- This is the front of a gear case on a charcoal rotisserie. It closes the case, carries the front ends of ten gears and holds the motor.
- Positions are (x, z) from the middle of the row of gear axes. Depth is measured back from the front ends of five 12 mm spacers.
- Gears: oiled 12 mm steel stubs, x = -216 to 216 at 48 mm pitch. The teeth reach 26 mm from each axis and start 5.2 mm deep. 17 mm shoulders run against the cover, and each wheel has 0.4 mm of end float between cover and wall.
- Spacers: M4, at (±144, ±21) and (-0.5, -27).
- Rear wall: face 12 mm deep, up to 150 K hotter. It has slots 1.2 mm high at z = -32.6: 10.2 mm wide at x = 0, 11.2 mm at x = ±192.
- Motor posts: 4 mm M4 studs at (-0.5, -27), into the spacer there, and at (16.5, 27), where there is none. Each takes 9 N from the motor's torque. A knock on the motor adds 30 N sideways, 57 mm in front of the cover.
- The trough's rim carries the case from below, with about 27 N.
- Length: within x = ±251.
- Yearly need: 20,000.

A shallow channel in 0.8 mm stainless 430 does the closing, the bearing and the resting on the rim in one piece. A die pierces all ten 12.3 mm bearing holes in one hit, so the pitch stays true, and then folds both flanges.

The channel is 66 mm high, which clears the gears' 52 mm tip circles. Its flanges stop 0.1 mm short of the wall, so a wall that bows in the heat meets them before it can pinch the wheels. Three 10 mm tabs on the lower flange enter the wall's slots, and the close middle one lines up the two rows of bearings.

The upper post has no spacer behind it, so a 40 x 16 mm plate of 1.2 mm stainless is spot-welded behind the sheet there, from z = 14 to 30, and tapped with it for 2 mm of thread. The stud ends well short of the teeth.

A tapped collar alone is too weak there: a hard sideways knock on the motor bends the sheet round it. The 30 N knock puts 1.7 N·m on the two posts; shared evenly, that is about 400 MPa in the bare sheet at the upper one, and 430 yields at about 300. The plate brings the stress down to about 150 MPa.

The model, in FreeCAD, draws the plate as one with the sheet:

```python
"""Gear cover. y runs back from the outside of the face, so the spacers' front ends are at y = T."""

import FreeCAD as App
import Part
from FreeCAD import Vector

T, R = 0.8, 1.2  # thickness, inside radius
THREAD, CLEAR_HOLE = 4, 4.5  # M4 screws and studs
PLATE_L, PLATE_H, PLATE_T = 40, 16, 1.2  # spot-welded behind the face and tapped with it for the upper motor post
PLATE_Z = 22  # its middle; it ends short of the flange's bend
LENGTH, COVER_H = 500, 66
COUNT, PITCH = 10, 48
SOCKET_X = [(i - (COUNT - 1) / 2) * PITCH for i in range(COUNT)]
DRIVEN = 5  # the motor turns the sixth wheel
BEARING_D = 12.3
SPACER_L = 12
FACE_SCREWS = [(x, z) for x in (-3 * PITCH, 3 * PITCH) for z in (-21, 21)]
WALL_Y = T + SPACER_L
COVER_DEPTH = WALL_Y - 0.1  # the flanges stop a hot wall before it can pinch the hubs
KEY_W = 10
KEY_END = WALL_Y + 2
KEY_Z = (T - COVER_H) / 2
KEYS = [(-4 * PITCH, 0.6), (0, 0.1), (4 * PITCH, 0.6)]  # place and play along the row: the wall grows from the middle one
SHAFT_OFFSET = 16
MOTOR_X = SOCKET_X[DRIVEN] - SHAFT_OFFSET
POST_HOLE = (8.5, 27)
POSTS = [(MOTOR_X + s * POST_HOLE[0], s * POST_HOLE[1]) for s in (-1, 1)]
SPACERS = FACE_SCREWS + POSTS[:1]  # the lower post screws into a fifth spacer, which ties the middle of the case


def rounded_block(y, height, radius):
    """Block as long as the cover, with its two long front edges rounded."""
    block = Part.makeBox(LENGTH, COVER_DEPTH, height, Vector(-LENGTH / 2, y, -height / 2))
    edges = [e for e in block.Edges if e.BoundBox.XLength > 1 and e.BoundBox.YMax < y + 0.01]
    return block.makeFillet(radius, edges)


def make_key(x):
    """Key on the lower flange, with the corners of its end rounded."""
    key = Part.makeBox(KEY_W, KEY_END - COVER_DEPTH, T, Vector(x - KEY_W / 2, COVER_DEPTH, KEY_Z - T / 2))
    edges = [e for e in key.Edges if e.BoundBox.ZLength > T / 2 and e.BoundBox.YMin > KEY_END - 0.01]
    return key.makeFillet(T, edges)


def make_hole(x, z, diameter, depth):
    """Cutter for a hole from the outside of the face."""
    return Part.makeCylinder(diameter / 2, depth, Vector(x, 0, z), Vector(0, 1, 0))


inside = rounded_block(T, COVER_H - 2 * T, R)
keys = [make_key(x) for x, _ in KEYS]
cover = rounded_block(0, COVER_H, R + T).cut(inside).fuse(keys)

holes = [make_hole(x, 0, BEARING_D, T) for x in SOCKET_X]
holes += [make_hole(x, z, CLEAR_HOLE, T) for x, z in SPACERS]
cover = cover.cut(holes)

# Plate for the upper motor post
post_x, post_z = POSTS[1]
plate = Part.makeBox(PLATE_L, PLATE_T, PLATE_H, Vector(post_x - PLATE_L / 2, T, PLATE_Z - PLATE_H / 2))
cover = cover.fuse(plate).cut(make_hole(post_x, post_z, THREAD, T + PLATE_T))

result = cover.removeSplitter()
Part.show(result)
```
